This panel roofs an outdoor hood and carries its blower unit, about 13 kg. The datum is the middle of the hood's back plane, at the panel's upper face.

- The side and front panels have 16 mm flanges that lie on top of it. Side walls stand 456 either side, with bends starting at 454.5. The front panel's bend starts 379.4 forward. Flange holes are at ±448.7, at 10, 121, 232 and 343 forward, and at ±81.25, ±243.75 and ±406.25, 372 forward.
- The blowers are lowered through it. They reach ±291, and from 19 to 241 forward. Their plate, 648 × 283 from the back plane, takes M4 screws at ±317.5 (21, 148 and 275 forward) and at ±63.5 and ±190.5 (275 forward).
- The rear panel's outer face is 1.21 forward, with 3.4 mm holes at ±340 and ±425, 37.8 down. Side flanges cover it beyond ±441.2, a cover plate within ±324.
- A spacer needs 7 mm holes at ±393.7, ±412.75 and ±431.8, 22.8 down.

Yearly need: 1,500.

The blowers must pass through, yet their plate needs a ledge to sit on. I cut a notch 621 mm wide and 268 mm deep, open to the rear. It clears the blowers by about 20 mm at each side and leaves the plate a lap of 13.5 mm at the sides and 15 mm in front.

Ten 5.4 mm holes round the notch take clinch nuts, since 1.21 mm sheet is too thin to tap for M4. They sit 7 mm from the edge. The unit's 128 N rests on the panel itself, so the screws only hold the plate down.

The material is 304, cut flat and bent on a brake. Beside the notch, two strips 116 mm wide fold down 48 mm over the outside of the rear panel. They take its rivets and the spacer holes, and end just short of the side flanges and the cover plate.

The sheet is 908.4 mm wide, 0.3 mm clear of the side panels' bends. Its edge holes match the flanges for blind rivets.

CAD program (FreeCAD, mm):

```python
"""Top panel. Lies on its outer face."""

import math

import FreeCAD as App
import Part
from FreeCAD import Vector

SIDES = (1, -1)
T, R = 1.21, 1.5
BEND = R + T
GAP, RELIEF = 0.3, 1
CLINCH_HOLE = 5.4
CLINCH_EDGE = 7
RIVET_HOLE = 3.4
WIDTH = 914.4
HEIGHT = 457.2
TOP_DEPTH = 380.5
FLANGE = 16
STRIP = 48
PANEL_X = WIDTH / 2 - BEND - GAP
RIVET_INSET = 8.5
RIVET_X, RIVET_Y = WIDTH / 2 - RIVET_INSET, RIVET_INSET - TOP_DEPTH
FRONT_RIVETS = [Vector(162.5 * (i - 2.5), RIVET_Y, 0) for i in range(6)]
SIDE_RIVETS = [-10 - 111 * i for i in range(4)]
TOP_RIVETS = FRONT_RIVETS + [Vector(s * RIVET_X, y, 0) for s in SIDES for y in SIDE_RIVETS]
STRIP_RIVETS = [(s * x, HEIGHT - 39) for s in SIDES for x in (340, 425)]
CORNER_HOLES = [(s * (WIDTH / 2 - 25.4 - 19.05 * i), HEIGHT - 24) for s in SIDES for i in range(3)]  # for the wall spacer, an accessory
WALL_HOLE = 7
PLATE_W = 648
PLATE_PITCH = 127
SCREW_X, SCREW_Y = 2.5 * PLATE_PITCH, -275
BAY_X, BAY_Y = SCREW_X - CLINCH_EDGE, -SCREW_Y - CLINCH_EDGE  # the notch under the blowers' plate
PLATE_SCREWS = [Vector(PLATE_PITCH * (i - 2.5), SCREW_Y, 0) for i in range(6)] + [
    Vector(s * SCREW_X, SCREW_Y + PLATE_PITCH * i, 0) for s in SIDES for i in (1, 2)
]


def flange(x, length, high):
    """A flange bent up along y = 0, from x onward, from a sheet on z = 0."""

    def bend(r):
        middle = Vector(x, -BEND + r * math.sqrt(0.5), BEND - r * math.sqrt(0.5))
        return Part.Arc(Vector(x, -BEND, BEND - r), middle, Vector(x, -BEND + r, BEND)).toShape()

    upright = Part.makePolygon([Vector(x, 0, BEND), Vector(x, 0, high), Vector(x, -T, high), Vector(x, -T, BEND)])
    foot = Part.makePolygon(
        [Vector(x, -BEND, T), Vector(x, -BEND - RELIEF, T), Vector(x, -BEND - RELIEF, 0), Vector(x, -BEND, 0)]
    )
    profile = Part.Wire([bend(BEND)] + upright.Edges + [bend(R)] + foot.Edges)
    return Part.Face(profile).extrude(Vector(length, 0, 0))


def bore(places, d, axis=Vector(0, 0, 1), depth=3 * T):
    """Round cutters that reach to both sides of a plane."""
    return [Part.makeCylinder(d / 2, 2 * depth, p - axis * depth, axis) for p in places]


def notched_panel(near, far):
    """A panel from y = -near to -far, with the notch and the screw holes for the blowers' plate."""
    bay = Part.makeBox(2 * BAY_X, 2 * BAY_Y, T, Vector(-BAY_X, -BAY_Y, 0))
    bay = bay.makeFillet(1, [e for e in bay.Edges if e.BoundBox.ZLength > T / 2])
    panel = Part.makeBox(2 * PANEL_X, far - near, T, Vector(-PANEL_X, -far, 0))
    return panel.cut([bay] + bore(PLATE_SCREWS, CLINCH_HOLE))


inner, outer = PLATE_W / 2 + 2 * GAP, WIDTH / 2 - FLANGE - GAP
result = notched_panel(BEND, TOP_DEPTH - 2).cut(bore(TOP_RIVETS, RIVET_HOLE))
result = result.fuse([flange(x, outer - inner, STRIP) for x in (inner, -outer)]).removeSplitter()
for holes, d in ((STRIP_RIVETS, RIVET_HOLE), (CORNER_HOLES, WALL_HOLE)):
    result = result.cut(bore([Vector(x, 0, HEIGHT - T - z) for x, z in holes], d, Vector(0, 1, 0)))

Part.show(result)
```
